This is the beam of a removable drone arm. It carries two motors at its outer end and hides their leads.

Measure along the arm from the axis of a 4 mm locating pin, outward positive:
- The pin points up from below, 6 mm to the left of the arm's middle seen looking outward, and ends 14 mm below the arm's axis. It sets the arm's roll, and the arm slides onto it from outside.
- A guide of 35.2 mm bore spans -6 to 6. The arm may reach in to -22.
- A ferrule of 35.1 mm bore is bonded on from 146 to 210. A nut draws its cone, from 146 to 153, into a fixed sleeve, whose 35.2 mm bore starts at 85.
- A two-part clamp of 35 mm bore grips from 503 to 578. Vertical M4 bolts cross at 521, the locating one, and at 541. Leads leave up and down at 562 through 14 mm ways.
- The rotor axis is at 620, with up to 294 N upward.
- Inside run four 3.6 mm and two 4 mm leads.
- Outdoor use; 100 a year.

The neighbours settle the outside at 35 mm, so I choose drawn 6061-T6 tube with a 1.5 mm wall, sawn to 593 mm. The bending is worst at the ferrule's inner end, from where the tube alone carries it on to the guide: 294 N x 474 mm = 139 N m. With a section modulus of 1,268 mm³ that is 110 MPa, about 40% of yield. The 32 mm bore leaves ample room for the six leads.

A slot 4.05 mm wide, open at the inner end, slides over the pin. It is cut in the lower wall only and 6 mm off the middle, so the arm cannot go in upside down. It ends 1 mm beyond the pin, so the pin does not stop the arm before the ferrule seats.

At the outer end a 4.1 mm hole fits the locating bolt closely. The second is 4.5 mm, so the two do not fight over their spacing. The tube is drilled in a jig that relates these holes to the slot, then anodised.

The model, in build123d:

```python
"""Arm tube. Origin amid its inner end, 15 mm inward of the locating pin's axis; z runs outward along the arm, y up.
ARM_FROM, ARM_TO and INNER_AT (the pin) count from the body's centre, the POD places from the rotor axis."""

from build123d import *

MOTOR_R = 825  # body centre to each rotor axis
M4_CLEAR = 4.5
M4_CLOSE = 4.1
DOWEL_D = 4
Y = Vector(0, 1, 0)
ON_BASE = (Align.CENTER, Align.CENTER, Align.MIN)
ARM_D, ARM_WALL = 35, 1.5
ARM_FROM, ARM_TO = 190, 783
INNER_AT = 205
KEY_Y, KEY_SLOT_W, KEY_SLOT_TO = 6, DOWEL_D + 0.05, INNER_AT + 1  # a pin off the middle sets the arm's roll and takes one hand of arm only
POD_BOLT_X, POD_WAY_X, POD_WAY_D = (-99, -79), -58, 14
POD_HOLES = [*zip(POD_BOLT_X, (M4_CLOSE, M4_CLEAR)), (POD_WAY_X, POD_WAY_D)]  # the first bolt fits closely, and sets both motors upright on the arm


def hole(at, along, d, depth, **more):
    """A drilled hole: where it starts, which way it runs, its diameter and its full-diameter depth."""
    return {"at": list(at), "along": list(along), "d": d, "depth": depth, **more}


def rod(at, along, d, length, mode=Mode.ADD):
    with Locations(Plane(tuple(at), z_dir=tuple(along))):
        Cylinder(d / 2, length, align=ON_BASE, mode=mode)


def drill(holes):
    for h in holes:
        rod(h["at"], h["along"], h.get("ream", h["d"]), h["depth"], Mode.SUBTRACT)
        if "tap" in h:
            rod(h["at"], h["along"], h["tap"], h["tap_depth"], Mode.SUBTRACT)
        if h.get("blind"):
            with Locations(Plane(Vector(h["at"]) + Vector(h["along"]) * h["depth"], z_dir=tuple(h["along"]))):
                Cone(h["d"] / 2, 0, 0.3 * h["d"], align=ON_BASE, mode=Mode.SUBTRACT)


def tube(d, wall, length, holes=()):
    with BuildPart() as part:
        with BuildSketch():
            Circle(d / 2)
            Circle(d / 2 - wall, mode=Mode.SUBTRACT)
        extrude(amount=length)
        drill(holes)
    return part.part


ARM_HOLES = [hole((0, ARM_D / 2, MOTOR_R + x - ARM_FROM), -Y, d, ARM_D) for x, d in POD_HOLES]


def key_slot(hand):
    """Open to the tube's inner end, in its underside."""
    with BuildSketch(Plane.XZ) as sketch:
        with Locations((hand * KEY_Y, 0)):
            SlotCenterToCenter(2 * (KEY_SLOT_TO - ARM_FROM), KEY_SLOT_W, rotation=90)
    return sketch.sketch


hand = 1

with BuildPart() as part:
    add(tube(ARM_D, ARM_WALL, ARM_TO - ARM_FROM, ARM_HOLES))
    extrude(key_slot(hand), ARM_D, dir=-Y, mode=Mode.SUBTRACT)

result = part.part
```
